Background: the rear axle tube of a model crawler ends well inside the wheel. This part extends it and holds the wheel shaft's outer bearing.

Requirements, with y measured along the axle from the truck's middle:

- Tube end: a spigot from y = 47.3 to 58, 17 mm in diameter with two flats 12.6 mm apart. At y = 51 it has a 2.1 mm hole above and below for M2.5 screws.
- Bearing: 5 x 10 x 4 mm, at y = 87 to 91. The shaft's 6.5 mm collar backs it from inside.
- The wheel's driver reaches the bearing through a 7.6 mm neck and widens at y = 92.3.
- The rim leaves a space 37 mm across round the part.
- The shock's lower eye, 9 mm across, stands ahead of the spigot at y = 48.5 to 52.5. Its middle is 13.5 mm ahead of the tube's axis and 2 mm above it.
- Load: 110 N upward at the wheel's middle, y = 99.5. The shaft's inner bearing is at y = 56.
- Mud, water and blows from stones.
- The owner must be able to change it.
- Volume: 10,000 a year.

The wheel's 110 N acts outside the bearing, so the bearing carries 110 x 43.5 / 33 = 145 N. That bends the part most at y = 63, where it has narrowed to a 15.6 mm tube, but with only 13 MPa. Moulded PA6-GF30 is enough, and a metal hub would add weight at the wheel.

The inner end is a socket over the spigot. Its flats stop the hub turning, so the two M2.5 screws only keep it on. Their heads sit on flat seats. Outside, the socket is flattened to 17.2 mm front and rear, which clears the shock's eye by just over 0.4 mm.

The bearing goes in from the inside, against a 1 mm lip at the outer end. The lip's 8.6 mm opening lets the driver's neck through, and the part ends at y = 92, 0.3 mm short of where the driver widens. With the shaft's collar behind it, the bearing can't leave either way and needs no clip.

The outside tapers from 17 to 14 mm, which leaves 2 mm round the bearing. The bore widens inward, so its core pulls out.

CAD program (build123d, mm):

```python
"""Rear hub."""

from build123d import *

X, Y, Z = Vector(1, 0, 0), Vector(0, 1, 0), Vector(0, 0, 1)
LEFT, RIGHT = SIDES = (-1, 1)
DRAFT = 0.6
HEAD_D = 6
COVER_CLEAR = 2.7
WHEEL_Y = 99.5
RIM_SPLIT = 2.5
HUB_T = 4
HEX_T = 7
HEX_Y = WHEEL_Y + RIM_SPLIT - HUB_T - HEX_T
SMALL_BEARING, PINION_BEARING, LARGE_BEARING, BEARING_W = (5, 10), (5, 13), (10, 15), 4  # MR105, 695 and 6700
BEARING_PRESS = 0.04
SMALL_SEAT, PINION_SEAT, LARGE_SEAT = (outside - BEARING_PRESS for _, outside in (SMALL_BEARING, PINION_BEARING, LARGE_BEARING))
SPIGOT_D = 17
SPIGOT_AF = 12.6
SLEEVE_Y = 47.3
SLEEVE_SCREW_Y = 51
TUBE_END = 58


def outline(*points, r=0):
    """A polygon; a point's third value, or else r, rounds its corner."""
    with BuildSketch() as sketch:
        Polygon(*[p[:2] for p in points], align=None)
        for p in points:
            if radius := p[2] if len(p) > 2 else r:
                fillet(sketch.vertices().sort_by_distance((*p[:2], 0))[0], radius)
    return sketch.sketch


def rect(u0, u1, v0, v1, r=0):
    return outline((u0, v0), (u1, v0), (u1, v1), (u0, v1), r=r)


def disc(d, *centres):
    with BuildSketch() as sketch:
        with Locations(*centres or [(0, 0)]):
            Circle(d / 2)
    return sketch.sketch


def prism(sketch, axis, start, end, draft=0):
    """The sketch, drawn in the two other coordinates, from start to end along an axis; it narrows by draft."""
    way = {"x": X, "y": Y, "z": Z}[axis]
    plane = Plane(way * start, *{"x": (Y, X), "y": (X, -Y), "z": (X, Z)}[axis])
    way = way if end > start else -way
    solids = [Solid.extrude(face, way * abs(end - start)) for face in (plane * sketch).faces()]
    if draft:
        solids = [s.draft([f for f in s.faces() if abs(f.normal_at().dot(way)) < 0.01], Plane(plane.origin, z_dir=way), draft) for s in solids]
    return Compound(solids)


def pad(sketch, axis, start, end, draft=DRAFT, mode=Mode.ADD):
    add(prism(sketch, axis, start, end, draft).solids(), mode=mode)


def pocket(sketch, axis, start, end, draft=DRAFT):
    pad(sketch, axis, start, end, draft, Mode.SUBTRACT)


def block(sketch, axis, start, end):
    pad(sketch, axis, start, end, 0)


def cut(sketch, axis, start, end):
    pocket(sketch, axis, start, end, 0)


def turned(profile, mode=Mode.ADD, on=Plane.XY):
    """Revolves (radius, z) points about the z of a plane; a third value is the radius of an arc that bulges up to that point."""
    points = [(0, profile[0][1]), *profile, (0, profile[-1][1])]
    with BuildSketch() as section:
        with BuildLine():
            for a, b in zip(points, points[1:] + points[:1]):
                if len(b) > 2:
                    RadiusArc(a[:2], b[:2], -b[2])
                elif a[:2] != b:
                    Line(a[:2], b)
        make_face()
    revolve(Plane(on.origin, x_dir=on.x_dir, z_dir=-on.y_dir) * section.sketch, Axis(on.origin, on.z_dir), mode=mode)


AROUND_Y = Plane((0, 0, 0), x_dir=X, z_dir=Y)
HUB_R, HUB_AF, SLEEVE_SEAT = 11.5, 17.2, 11


def hub_outline():
    with BuildSketch() as section:
        Circle(HUB_R)
        Rectangle(HUB_AF, 3 * HUB_R, mode=Mode.INTERSECT)
    return section.sketch


def sleeve(far):
    """The socket that is screwed on the end of an axle tube; y from the axle's middle."""
    pad(hub_outline(), "y", TUBE_END, SLEEVE_Y)
    with BuildSketch() as socket:
        Circle(SPIGOT_D / 2 + 0.12)
        Rectangle(SPIGOT_AF + 0.24, 20, mode=Mode.INTERSECT)
    pocket(socket.sketch, "y", SLEEVE_Y, TUBE_END, 0.5)
    cut(disc(8.6), "y", TUBE_END, far)
    cut(disc(COVER_CLEAR, (0, SLEEVE_SCREW_Y)), "z", -HUB_R, HUB_R)
    for side in SIDES:
        cut(rect(-5, 5, side * SLEEVE_SEAT, side * 13), "y", SLEEVE_Y, SLEEVE_SCREW_Y + HEAD_D / 2)


seat = HEX_Y - BEARING_W
with BuildPart() as hub:
    block(hub_outline(), "y", TUBE_END, TUBE_END + 2)
    turned([(8.5, TUBE_END + 2), (7.8, TUBE_END + 5), (7, HEX_Y + 1)], on=AROUND_Y)
    sleeve(HEX_Y + 1)
    turned([(5.5, TUBE_END), (SMALL_SEAT / 2 + 0.1, seat - 0.5), (SMALL_SEAT / 2, seat), (SMALL_SEAT / 2, HEX_Y)], Mode.SUBTRACT, AROUND_Y)

result = hub.part
```
